This lid covers the filter well of a pool robot, lets the owner see the dirt, and opens by hand without tools to a stop at 90°, in sun and chlorinated water; 20,000 a year. From a datum on the floor amid the wheels (x across, y rearward, z up, mm), it lies flush in a rim 296.8 wide from y 33 to 174.8, falling from z 234 to 144 at the sides, on a ledge 2.6 below the surface; it turns on 3 mm pins along y 176, z 143, in 22.8 mm gaps centred at x ±105 between lugs 8.5 wide, with stop faces 4.05 up the 54° tail slope from that axis. At the front it catches under a beam whose edge is at y 40, z 219.6, behind a finger well 32 wide, no water may leak in past the catch, and the lid must keep the basket from rising on a wall by its grip's floor at (±60, 101.5, 174.2).

Seeing the dirt calls for a clear plastic, and a built-in latch for a tough one. Smoked polycarbonate is both, and moulding makes skin, hinge and latch in one piece. But the basket under it has a closed cover of opaque grey polypropylene, 250 x 119 mm, and until that is changed the owner sees the cover and no dirt. The basket cover's designer is therefore asked to mould it in clear polypropylene, with no change of shape. The grip on it, 164 x 36 mm, may stay grey, as it hides only a fifth of the cover.

The skin is 2.5 mm thick. Knuckles 22 mm wide fill the 22.8 mm gaps, with 3.2 mm holes for the pins. Their heels meet the stop faces at 90°, and long straps spread a push on the open lid into the skin. Slides core the holes.

The latch is a tongue 30 mm wide, 2 mm thick and about 42 mm long, with a 2.6 mm barb that reaches 2 mm under the beam. A finger in the well draws it back; clearing the beam strains its root by up to 0.9%. It stands in a pocket closed at the back, sides and floor. The plastic alone would leak: the pocket fills from above, and below the beam the slits beside the tongue, 0.7 to 1.1 mm wide, open forward into the hull, about 47 mm² in all. The pocket's side walls also end 0.5 to 0.7 mm behind those of the finger well, which opens about 12 mm² more. So closed-cell EPDM foam is glued on after moulding. Strips 1.5 mm thick go on both edges of the tongue, from the pocket's floor up to z 222, pressed in from the pocket's open front; the slits squeeze them to between 0.7 and 1.2 mm. A strip 1 mm thick runs across the tongue's face and the front of that edge foam just above the barb, where the beam's edge squeezes it to 0.6 mm. The front edges of the pocket's side walls have the same 1 mm foam from z 219 up to the skin, squeezed to between 0.5 and 0.7 mm. The foam must be a soft grade, as every 3 N with which it holds the tongue back takes about 0.4 mm off the barb's 2 mm, and the glue free of solvents, which crack polycarbonate.

Two ribs end 0.4 mm above the basket's grip and hold it down. A lip under the front edge closes on the beam.

The part in CadQuery (millimetres):

```python
"""Filter lid."""

import math
import cadquery as cq

WALL = 2.5
DRAFT, FINE_DRAFT = 1, 0.6
SEAM = 0.4  # gap between covers
RUN = 0.3
SKIRT_Z = 131
HALF_W = 161
REAR_Y = 180
FLANK = [(-160, 252.5), (-120, 251.8), (-80, 250), (-40, 247), (0, 241.5), (40, 232.5), (80, 218), (120, 196), (150, 172), (170, 150), (190, 121)]  # y, z of the flank's top edge
CAMBER, HUMP_FRONT, HUMP_REAR = 2.5, 13, 2
DECK_W = 148
DECK_REAR = 33
LID_REAR = 174
VALLEY_W, VALLEY_FROM, VALLEY_TO, VALLEY_Z, VALLEY_TILT, VALLEY_RISE = 58, -62, 70, 237, 11, 0.2
RECESS_W, RECESS_L, RECESS_Y, RECESS_DEPTH = 112, 22, 59, 7  # finger recess in the lid
TRAY_W = 140
WELL_FROM = 40
WELL_TO = 163
HINGE_X, HINGE_Y, HINGE_Z, KNUCKLE_D, KNUCKLE_W, LUG_W, HINGE_PIN, PIN_L = 105, 176, 143, 8, 22, 8.5, 3, 40  # sunk in the tail, within the tracks' outline
TAIL_SLOPE = 54
HEEL_L = 7
LATCH_W, LATCH_T, LATCH_Z, LATCH_CATCH, LATCH_TOP, LATCH_BARB, LATCH_BACK = 30, 2, 192, 219.5, 236, 2, 51
INTAKE_Y = (WELL_FROM + WELL_TO) / 2
BASKET_TOP = 150
GRIP_L = 150
GRIP_H = 22
GRIP_T = 2.2


def tan(degrees):
    return math.tan(math.radians(degrees))


def polar(radius, degrees):
    return radius * math.cos(math.radians(degrees)), radius * math.sin(math.radians(degrees))


def slab(x0, x1, y0, y1, z0, z1, corner=0, draft=DRAFT):
    """A drafted block with round corners, of the given size at z0."""
    outline = cq.Sketch().rect(abs(x1 - x0), abs(y1 - y0))
    if corner:
        outline = outline.vertices().fillet(corner).reset()
    block = cq.Workplane("XY").placeSketch(outline).extrude(abs(z1 - z0), taper=draft)
    if z1 < z0:
        block = block.mirror("XY")
    return block.translate(((x0 + x1) / 2, (y0 + y1) / 2, z0))


def across(points, x0, x1):
    """A side outline of points y, z, run straight across from x0 to x1."""
    return cq.Workplane("YZ", origin=(x0, 0, 0)).polyline(points).close().extrude(x1 - x0)


def handed(shape):
    """The shape and its mirror image on the robot's other side."""
    return shape.mirror("YZ", union=True)


FLANK_LINE = cq.Edge.makeSpline([cq.Vector(0, y, z) for y, z in FLANK])
FLANK_POINTS = [FLANK_LINE.positionAt(k / 400).toTuple()[1:] for k in range(401)]


def flank_z(y):
    k = min(max(sum(p[0] <= y for p in FLANK_POINTS), 1), len(FLANK_POINTS) - 1)
    (ya, za), (yb, zb) = FLANK_POINTS[k - 1], FLANK_POINTS[k]
    return za + (zb - za) * (y - ya) / (yb - ya)


def ease(t):
    t = min(max(t, 0), 1)
    return t * t * (3 - 2 * t)


def roof_z(x, y):
    """Height of deck and lid: the flank's line, a camber, and a hump that arches over the handle and dies out at the tail."""
    front = ease((45 - y) / 135)
    hump = (HUMP_REAR + (HUMP_FRONT - HUMP_REAR) * front) * ease((115 + 13 * front - abs(x)) / (45 + 50 * front))
    return flank_z(y) + (CAMBER * (1 - (x / DECK_W) ** 2) + hump) * ease((LID_REAR + 4 - y) / 70)


def under_roof(inset, y0, y1, steps):
    """All that lies deeper than inset under the crowned top, from y0 to y1."""
    def point(x, y):
        slope = math.hypot(1, roof_z(x + 0.5, y) - roof_z(x - 0.5, y), roof_z(x, y + 0.5) - roof_z(x, y - 0.5))
        return cq.Vector(x, y, roof_z(x, y) - inset * slope)

    def section(y):
        points = [point(x, y) for x in range(-168, 169, 21)]
        corners = [points[-1], cq.Vector(168, y, 100), cq.Vector(-168, y, 100), points[0]]
        top = cq.Edge.makeSpline(points, parameters=list(range(len(points))))
        return cq.Wire.assembleEdges([top, *(cq.Edge.makeLine(a, b) for a, b in zip(corners, corners[1:]))])
    return cq.Workplane(obj=cq.Solid.makeLoft([section(y0 + (y1 - y0) * k / steps) for k in range(steps + 1)]))


def under_flank(inset):
    """All that lies deeper than inset under the flank's line, run straight across."""
    spots = [(FLANK_LINE.positionAt(k / 30), FLANK_LINE.tangentAt(k / 30)) for k in range(31)]
    points = [(p.y + t.z * inset, p.z - t.y * inset) for p, t in spots]
    return (
        cq.Workplane("YZ")
        .spline(points)
        .lineTo(points[-1][0], 100)
        .lineTo(points[0][0], 100)
        .close()
        .extrude(HALF_W + 20, both=True)
    )


def valley(inset):
    """The hollow that runs from behind the handle round the outlet into the lid's finger recess."""
    out, length = 25 + inset * math.sqrt(2), (VALLEY_TO - VALLEY_FROM) / 2
    return (
        slab(-VALLEY_W - out, VALLEY_W + out, -length - out, length + out, 25, -12, out + 16, 45)
        .rotate((0, 0, 0), (1, 0, 0), -VALLEY_TILT)
        .translate((0, (VALLEY_FROM + VALLEY_TO) / 2, VALLEY_Z))
        .cut(under_flank(inset - VALLEY_RISE))
    )


def lid_body(inset):
    out, slope = inset * tan(30), math.degrees(math.atan(flank_z(RECESS_Y + 0.5) - flank_z(RECESS_Y - 0.5)))
    flare = (RECESS_DEPTH + 8 + inset) * tan(30) + out
    recess = (
        slab(-RECESS_W / 2 - flare, RECESS_W / 2 + flare, -RECESS_L / 2 - flare, RECESS_L / 2 + flare, 8, -RECESS_DEPTH - inset, flare + 6, 30)
        .rotate((0, 0, 0), (1, 0, 0), slope)
        .translate((0, RECESS_Y, flank_z(RECESS_Y)))
    )
    return under_roof(inset, DECK_REAR - 12, LID_REAR + 4, 16).cut(valley(inset)).cut(recess)


def by_hinge(*points):
    """y, z of points that are given from the hinge's axis: down the tail's slope, and out of it."""
    c, s = polar(1, TAIL_SLOPE)
    return [(HINGE_Y + down * c + out * s, HINGE_Z - down * s + out * c) for down, out in points]


def lid_knuckle():
    """Knuckle and heel, on a long strap that spreads a push on the open lid into its skin."""
    r = KNUCKLE_D / 2
    outline = by_hinge((-22, 1), (-50, -7), (-25, -3), (-4, -2.4), (-1.6, -r), (HEEL_L - 1, -r), (HEEL_L + 0.2, 0), (1.1, 4.2))
    return (
        across(outline, HINGE_X - KNUCKLE_W / 2, HINGE_X + KNUCKLE_W / 2)
        .edges("|X")
        .edges(cq.selectors.NearestToPointSelector((HINGE_X, *outline[-1])))
        .fillet(r)
    )


LEDGE = WALL + 0.1
LUG_X = [HINGE_X + s * (PIN_L - LUG_W) / 2 for s in (-1, 1)]
LATCH_Y = WELL_FROM + RUN  # face of the latch's tongue


def latch_pocket(inset):
    """Closed at the back, the sides and the floor; the tongue is its front wall, and foam glued into the slits beside it and the gaps to the beam keeps water out of the hull"""
    half = LATCH_W / 2 + 1.5 + LATCH_T - inset
    return slab(-half, half, LATCH_Y - 10 * inset, LATCH_BACK + LATCH_T - inset, 240, LATCH_Z + inset)


def latch_tongue():
    """A finger in the well draws it back, and the lid comes up with it"""
    foot, face = LATCH_Y + (240 - LATCH_Z - 1) * tan(DRAFT), LATCH_Y + 0.3
    outline = [(foot, LATCH_Z + 1), (face + 0.1, LATCH_CATCH - 7), (WELL_FROM - LATCH_BARB, LATCH_CATCH - 0.6), (WELL_FROM - LATCH_BARB, LATCH_CATCH), (face, LATCH_CATCH),
               (face + 0.2, LATCH_TOP), (face + LATCH_T, LATCH_TOP), (foot + LATCH_T, LATCH_Z + 1)]
    return across(outline, -LATCH_W / 2, LATCH_W / 2).edges("|X").edges(">Z").fillet(0.8)


gap = (PIN_L - KNUCKLE_W - LUG_W) / 2  # half a lug, and its play
mid_skin = lid_body(WALL / 2)

lid = lid_body(0).cut(lid_body(WALL))
lid = lid.intersect(slab(RUN - DECK_W, DECK_W - RUN, 0, LID_REAR, HINGE_Z - 1, 270, 14, 0))
lid = lid.cut(slab(-HALF_W, HALF_W, -5, DECK_REAR + SEAM + 0.4, 200, 270, 0, 0))
for x in LUG_X:
    lid = lid.cut(handed(slab(x - gap, x + gap, HINGE_Y - KNUCKLE_D / 2 - 0.6, REAR_Y, SKIRT_Z, 160, 0, 0)))
lid = lid.union(handed(lid_knuckle()))
pin = cq.Workplane("YZ", origin=(LUG_X[0], HINGE_Y, HINGE_Z)).circle((HINGE_PIN + 0.2) / 2).extrude(LUG_X[1] - LUG_X[0])
lid = lid.cut(handed(pin))

# they hold the basket down on a wall
stop = slab(GRIP_L / 2 - 16, GRIP_L / 2 - 14, INTAKE_Y - 8, INTAKE_Y + 8, 215, BASKET_TOP + GRIP_H + GRIP_T + SEAM, 0, FINE_DRAFT)
lid = lid.union(handed(stop.intersect(mid_skin)))

# a lip that closes on the cross beam
lip = slab(-TRAY_W, TRAY_W, WELL_FROM - 5, WELL_FROM - 3.2, 245, 225, 0, FINE_DRAFT)
lid = lid.union(lip.intersect(mid_skin).cut(under_flank(LEDGE - 0.1)))

lid = lid.union(latch_pocket(0).intersect(mid_skin))
lid = lid.cut(latch_pocket(LATCH_T))
lid = lid.union(latch_tongue())

result = lid.solids()
```
